- Carries the drag chain, leads and boxes along one side of a stage.
- Datum: mid-length of the base, its side (y 0), the bed (z 0).
- Base: M3 slot nuts anywhere at z 14.5; M4 earth thread at x 88, z 7.5. The tray must conduct to it.
- Chain, 24 wide: lies at y 3.5 to 27.5 from x 112 to the plus end; fixed by M3 at x 118 and 132, y 31.5. It must not wander sideways.
- Limit switch outside the chain: back at y 34, M3 at x 507.5 and 524.5, z 26.5.
- Connector box, 148 x 48, centred on x −185; its M3 screws at x −253.5 and −116.5. Socket bracket: M3 at x 34 and 72, reaching y 48.5.
- Two 3 mm leads come from switches on the side of the base at x −576 and −540, whose undersides lie at z 19.5.
- Carriage parts pass above z 25; between y 25 and 35, above z 34, and beyond x 481 above z 40.
- Length within x ±640; y up to 60. 400 a year.

One strip of sheet can do all of this, so the tray is laser-cut and bent from 1.5 mm 5052, which takes a 1.5 mm inside radius. It runs from x −595, behind the first switch's lead, to x 620.

The back is 19 mm high and carries nine M3 holes at z 14.5. Box and socket bracket share the slot nuts with it, so they clamp the tray too. The chain passes 2 mm from the back, so the other five screws have ultra-low heads, 0.8 mm high; a common cap head, at 3 mm, would catch it.

From x 145 on, the outer edge turns up into a lip 14 mm high, which keeps the chain in its lane. At the limit switch the lip rises to 33 mm and carries two 5 mm standoffs, which bring the switch's back to y 34.

Under box and sockets the floor widens to y 50.5. A 3 mm relief parts this apron from the lip's bend.

The sheet is left bare, since anodising would insulate the earth screw.

CAD program (build123d, mm):

```python
"""Tray. Here y = 0 is the middle of the base, 57.5 in from its side. Bare, so that the bonding screw earths it. A lip guides the chain and holds the plus switch; an apron lies under the box and the sockets."""

from build123d import *

CLEAR = {2.5: 2.7, 3: 3.4, 4: 4.3, 5: 5.5}
LENGTH, WIDTH = 1240, 115
STROKE = 960
SIDE = WIDTH / 2
SLOT_LOW = 14.5
SLOT_HIGH = 26.5
TAB_X = 81
TAB_W = 24
BLADE_X = 21
SWITCH_SPAN = 17
LIMIT_TRIP = STROKE / 2 + 3
HOME_OFFSET = 36
MINUS_X, PLUS_X = -TAB_X - TAB_W / 2 - LIMIT_TRIP, BLADE_X + TAB_W / 2 + LIMIT_TRIP
SHEET_T = 1.5
SHEET_R = 1.5
BEND_RELIEF = 3
TRAY_START, TRAY_END, TRAY_BACK_H, TRAY_EDGE, APRON_START, APRON_EDGE = -595, LENGTH / 2, 19, 84, -265, 108
LIP_START, LIP_Y, LIP_H, LIP_TAB_W, LIP_TAB_H, STANDOFF_L = 145, 88, 14, 30, 33, 5
TRAY_SCREW_XS = (-500, -340, 210, 380, 570)
SWITCHES = [(MINUS_X, SIDE), (MINUS_X + HOME_OFFSET, SIDE), (PLUS_X, LIP_Y - SHEET_T + STANDOFF_L)]
SWITCH_SCREWS = [(x + e * SWITCH_SPAN / 2, y) for x, y in SWITCHES for e in (-1, 1)]
STANDOFF_XS = [x for x, y in SWITCH_SCREWS if y > SIDE]
CHAIN_W = 24
CHAIN_X = 130
CHAIN_Y = 73
CHAIN_TONGUE_L = 18
CHAIN_EAR_W = 8
CHAIN_START = CHAIN_X - CHAIN_TONGUE_L
CHAIN_STUDS = [(CHAIN_START + x, CHAIN_Y + (CHAIN_W + CHAIN_EAR_W) / 2) for x in (6, 20)]
STUD_HOLE = 3
CLINCH_HOLE = 4.2
BULKHEAD_SCREW_XS = (34, 72)
BOND_X = 88
BOND_Z = 7.5
BOX_X = -185
BOX_L = 120
BOX_EAR_L = 14
BOX_Y = SIDE + SHEET_T
BOX_SCREW_XS = [e * (BOX_L / 2 + BOX_EAR_L - 5.5) for e in (-1, 1)]
HANGING = (Align.CENTER, Align.CENTER, Align.MAX)


def drill(d, plane, places, depth):
    """Cuts plain holes into the part being built, against the plane's normal."""
    with Locations(*[Plane(origin=place, z_dir=plane.z_dir) for place in places]):
        Cylinder(d / 2, depth, align=HANGING, mode=Mode.SUBTRACT)


TOP = Plane.XY
RIGHT = Plane.YZ
FAR = Plane.ZX


def bent_section(corners, t, r, plane=Plane.YZ):
    """Sheet of thickness t along a line of corners, bent to the inside radius r."""
    with BuildSketch(mode=Mode.PRIVATE) as section:
        with BuildLine():
            FilletPolyline(*corners, radius=r + t / 2)
        trace(line_width=t)
    return plane * section.sketch


TRAY_LINE = [(SIDE + SHEET_T / 2, TRAY_BACK_H), (SIDE + SHEET_T / 2, SHEET_T / 2), (LIP_Y - SHEET_T / 2, SHEET_T / 2), (LIP_Y - SHEET_T / 2, LIP_H)]
TRAY_HOLE_XS = sorted([*TRAY_SCREW_XS, *BULKHEAD_SCREW_XS, *[BOX_X + x for x in BOX_SCREW_XS]])

corner = (Align.MIN, Align.MIN, Align.MIN)
with BuildPart() as tray:
    extrude(bent_section(TRAY_LINE, SHEET_T, SHEET_R, Plane.YZ.offset(TRAY_START)), amount=TRAY_END - TRAY_START, dir=RIGHT.z_dir)
    with Locations((TRAY_START, TRAY_EDGE, 0)):
        Box(LIP_START - TRAY_START, LIP_H, LIP_H, align=corner, mode=Mode.SUBTRACT)
    with Locations((APRON_START, TRAY_EDGE, 0)):
        Box(LIP_START - BEND_RELIEF - APRON_START, APRON_EDGE - TRAY_EDGE, SHEET_T, align=corner)
    with Locations((PLUS_X, LIP_Y, LIP_H)):
        Box(LIP_TAB_W, SHEET_T, LIP_TAB_H - LIP_H, align=(Align.CENTER, Align.MAX, Align.MIN))
    drill(CLEAR[3], FAR, [(x, BOX_Y, SLOT_LOW) for x in TRAY_HOLE_XS], SHEET_T)
    drill(CLEAR[4], FAR, [(BOND_X, BOX_Y, BOND_Z)], SHEET_T)
    drill(CLINCH_HOLE, FAR, [(x, LIP_Y, SLOT_HIGH) for x in STANDOFF_XS], SHEET_T)
    drill(STUD_HOLE, TOP, [(x, y, SHEET_T) for x, y in CHAIN_STUDS], SHEET_T)

result = tray.part
```
